A toy jet of 53 g stands on three small wheels, and this is the leg that holds one of them. The same leg goes under the nose and under each wing root: 300,000 a year.

Take the floor under the wheel as datum. The wheel is 12 mm across and 2.8 wide and turns on a steel pin 1.5 mm thick and 6 long, knurled at both ends, with its axis 6 mm up. The foam airframe offers a flat pad 18 mm up, at least 11 mm long and 10 wide. In the pad's middle is a cross-shaped socket, 8.4 mm deep. Its long slot is 6.15 x 1.75 mm, along the rolling direction, and the one across it is 5.15 x 1.45 mm.

A hard landing puts 5.2 N on the wheel, upward or sideways. The leg must not turn in the foam, and the wheel has to stay free.

Foam can't hold a wheel pin, so the leg spreads the load into it. It is a fork, injection moulded in ABS and parted at its shoulder.

The shoulder, 8 x 6.4 mm, bears on the pad. Above it a cross-shaped stem, 8 mm long, is glued into the socket; its two ribs, 6 x 1.6 and 1.3 x 5 mm, keep the wheel pointing ahead. With 5.2 N sideways at the floor the stem's root sees 5.2 × 18/6.06 = 15 MPa, which ABS stands.

The fork's gap is 3.4 mm at the axle and leaves 0.3 mm on each side of the wheel. The cheeks are about 1.4 mm thick there and 1.6 at the roof, where they bend most. They narrow toward the floor.

The pin is pressed into holes of 1.47 mm, so its knurls bite and it can't walk out. One sliding core pin forms both holes in line.

CAD program (build123d, mm):

```python
"""Gear leg. A fork with a stem that is glued into the foam; drawn over the floor."""

from build123d import *

DRAFT = 1
WHEEL_D = 12
AXLE_D = 1.5
AXLE_SEAT_D = AXLE_D - 0.03  # the axle's knurls bite into it
LEG_SEAT_Z, LEG_L, FORK_GAP, CHEEK_T = 18, 8, 3.4, 1.4
LEG_STEM, LEG_RIB = (6, 1.6, 8), (1.3, 5)


def rounded_outline(corners):
    """A face through corners (u, v, radius)."""
    with BuildSketch() as outline:
        with BuildLine():
            Polyline([c[:2] for c in corners], close=True)
        make_face()
        for u, v, radius in corners:
            if radius:
                fillet(outline.vertices().sort_by_distance((u, v, 0))[0], radius)
    return outline.sketch


def drafted_block(length, width, radius, z0, z1, at=(0, 0), angle=DRAFT):
    """A block with round corners that has its full size at z0 and narrows toward z1."""
    with BuildPart() as block:
        with BuildSketch(Plane.XY.offset(z0)):
            with Locations(at):
                RectangleRounded(length, width, radius)
        extrude(amount=z1 - z0, taper=angle)
    return block.part


def leg_stem(play=0.0):
    """The cross-shaped stem of a gear leg, and with play its socket."""
    foot, top = LEG_SEAT_Z - 5 * play, LEG_SEAT_Z + LEG_STEM[2] + 3 * play
    return drafted_block(LEG_STEM[0] + play, LEG_STEM[1] + play, 0.4, foot, top, angle=0.5) + drafted_block(LEG_RIB[0] + play, LEG_RIB[1] + play, 0.4, foot, top, angle=0.5)


axle, width = WHEEL_D / 2, FORK_GAP + 2 * CHEEK_T
with BuildPart() as leg:
    with BuildSketch(Plane.XZ):
        add(rounded_outline([(-LEG_L / 2, LEG_SEAT_Z, 0), (-1.9, axle - 2.4, 1.7), (1.9, axle - 2.4, 1.7), (LEG_L / 2, LEG_SEAT_Z, 0)]))
    extrude(amount=width, both=True)
    add(drafted_block(2 * LEG_L, width + 0.2, 1, LEG_SEAT_Z, 0, angle=0.6), mode=Mode.INTERSECT)
    add(drafted_block(2 * LEG_L, FORK_GAP + 0.12, 0.4, 0, LEG_SEAT_Z - CHEEK_T, angle=0.6), mode=Mode.SUBTRACT)
    add(leg_stem())
    chamfer(leg.edges().group_by(Axis.Z)[-1], 0.25)
    with Locations(Location((0, 0, axle), (90, 0, 0))):
        Cylinder(AXLE_SEAT_D / 2, 2 * width, mode=Mode.SUBTRACT)

result = leg.part
```
